Each leg of our pallet stacker runs on two 80 mm rollers, one behind the other, in a small rocking bogie. I need the side member; two of them flank the rollers. Take the pivot as datum, 40 mm above the floor. The pivot pin is 20 mm and runs in a flanged bush, 23 mm outside, with a flange 1.5 mm thick. The roller axles are 20 mm, 53 mm ahead of and behind the pivot at the same height, and may neither turn nor slide.

Between the rollers' shims and the leg's wall there are 12.25 mm for member and bush flange together. The bogie must rock at least 4° each way and be stopped before 5°. For that you can use two leg flanges that end 105 mm from the pivot on the mast side; their facing surfaces lie 7 mm below and 23 mm above it. A leg carries 8.6 kN. Indoor concrete floors, 800 pieces a year.

Each link takes half of the leg's load, 4.3 kN at the pivot and 2.15 kN at each axle. Of the 12.25 mm of room the bush's flange uses 1.5, so I make the link 10 mm thick and keep 0.75 mm of play. At 40 mm high, the section through the 23 mm bush hole sees 2150 N x 53 mm over 2160 mm³, or 53 MPa. That leaves S355 plenty for knocks at floor joints.

The stop is part of the same plate: a tail that reaches 124 mm towards the mast, between the leg's flanges. It is 12 mm high in a 30 mm gap, with 9 mm free above and below, and lands at about 4.3°.

The outline is laser cut. The bush and axle holes are then reamed, because a cut edge is no bearing seat. A 4 mm hole runs down through the plate's edge at each axle for a cross pin, which stops the axle turning and sliding. Powder coating follows, with the bush and axle holes plugged: a coat of 0.06 to 0.1 mm on their walls would keep the axles out and spoil the bush's seat.

CAD program (FreeCAD, mm):

```python
"""Bogie link."""

import math

import FreeCAD as App
import Part
from FreeCAD import Vector

UP = Vector(0, 0, 1)
SIDES = (1, -1)
ROLLER_BEARING = (20, 47, 14)
BOGIE_HALF = 53
LINK_T, LINK_HIGH, LINK_TAIL, AXLE_PIN_D = 10, 40, (124, 2, 14), 4  # the tail (reach, from, to) meets the leg's flanges
PIVOT_BUSH = 23
ALONG = Vector(1, 0, 0)


def rounded(before, corner, after):
    """Start, middle and end of the arc that rounds corner (u, v, radius)."""
    point = Vector(0, *corner[:2])
    back, ahead = ((Vector(0, *other[:2]) - point).normalize() for other in (before, after))
    half = back.getAngle(ahead) / 2
    run = corner[2] / math.tan(half)
    middle = (back + ahead).normalize() * (corner[2] * (1 / math.sin(half) - 1))
    return point + back * run, point + middle, point + ahead * run


def outline(*corners):
    """A face in the YZ plane through corners (u, v, radius), each rounded."""
    around = zip([corners[-1], *corners], corners, [*corners[1:], corners[0]])
    turns = [rounded(a, c, b) for a, c, b in around]
    edges = []
    for turn, following in zip(turns, [*turns[1:], turns[0]]):
        edges.append(Part.Arc(*turn).toShape())
        edges.append(Part.LineSegment(turn[-1], following[0]).toShape())
    return Part.Face(Part.Wire(edges))


def holes(shape, d, depth, points, way=UP):
    for point in points:
        shape = shape.cut(Part.makeCylinder(d / 2, depth, Vector(*point), way))
    return shape


half, end, (tail, low, high) = LINK_HIGH / 2, BOGIE_HALF + LINK_HIGH / 2, LINK_TAIL
link = outline((end, -half, 19), (end, half, 19), (-end + 7, half, 20), (-end - 12, high, 40), (-tail, high, 5), (-tail, low, 5), (-end - 6, low, 6), (-end, -half, 15)).extrude(ALONG * LINK_T)
link = holes(link, ROLLER_BEARING[0], LINK_T, [(0, s * BOGIE_HALF, 0) for s in SIDES], ALONG)
link = holes(link, PIVOT_BUSH, LINK_T, [(0, 0, 0)], ALONG)
link = holes(link, AXLE_PIN_D, LINK_HIGH, [(LINK_T / 2, s * BOGIE_HALF, -half) for s in SIDES])

result = link
Part.show(result)
```
